A 42 mm pin carries each end of a grab's hydraulic cylinder. It passes through two 15 mm levers that move together, and a collar stands on the outer face of each lever. At one end of the pin, the collar must stop it sliding and turning; at the other end, the same collar only supports it.

The cylinder pushes with 159 kN and its greased bushes may drag on the pin with a friction of 0.15.

Room, from the lever's outer face: another plate stands 45 mm away, cut clear of the pin's path so that the pin can be drawn out past it. A 65 mm round boss lies alongside, its axis parallel to the pin's and 62.8 mm from it, starting 4.5 mm above the lever. The pin must come out in a dealer's workshop. Mud gets everywhere. Four per grab, 600 a year.

The friction to hold is 0.15 × 159 kN × 21 mm = 500 Nm. I hold it with an M10 bolt straight through collar and pin, which also stops the pin sliding. Each end of the bolt sees 500 / 0.042 = 11.9 kN. That is about 205 MPa in its threaded part, easy for class 10.9.

The collar is parted from S355 tube and welded to the lever. At 55 mm outside it leaves 2.8 mm to the neighbouring boss, so it can hardly be larger. The foot weld must stay at 4 mm to pass under that boss.

Two flats, 50 mm apart, seat the bolt's head and nut. They leave 4 mm of wall there and 6.5 mm elsewhere. The collar is 24 mm long, with the 10.5 mm cross hole 14 mm above the lever, clear of the weld. The 42 mm bore is finished together with the lever's after welding, so the pin slides through both.

The part in CadQuery (millimetres):

```python
"""Rod pin collar."""

import cadquery as cq

ROD_PIN_BORE = 42  # the cylinder's pins span the whole width between the inner levers
COLLAR_D, COLLAR_W, COLLAR_L, CROSS_BOLT_AT, COLLAR_HOLE_D = 55, 50, 24, 14, 10.5  # a cross bolt through a welded collar holds each linkage pin
bore = ROD_PIN_BORE

cross_bolt = (
    cq.Workplane("YZ", origin=(0, 0, CROSS_BOLT_AT))
    .circle(COLLAR_HOLE_D / 2)
    .extrude(COLLAR_W, both=True)
)

collar = (
    cq.Workplane("XY")
    .circle(COLLAR_D / 2)
    .circle(bore / 2)
    .extrude(COLLAR_L)
    .intersect(cq.Workplane("XY").box(COLLAR_W, 2 * COLLAR_D, COLLAR_L, centered=(True, True, False)))
    .cut(cross_bolt)
)

result = collar
```
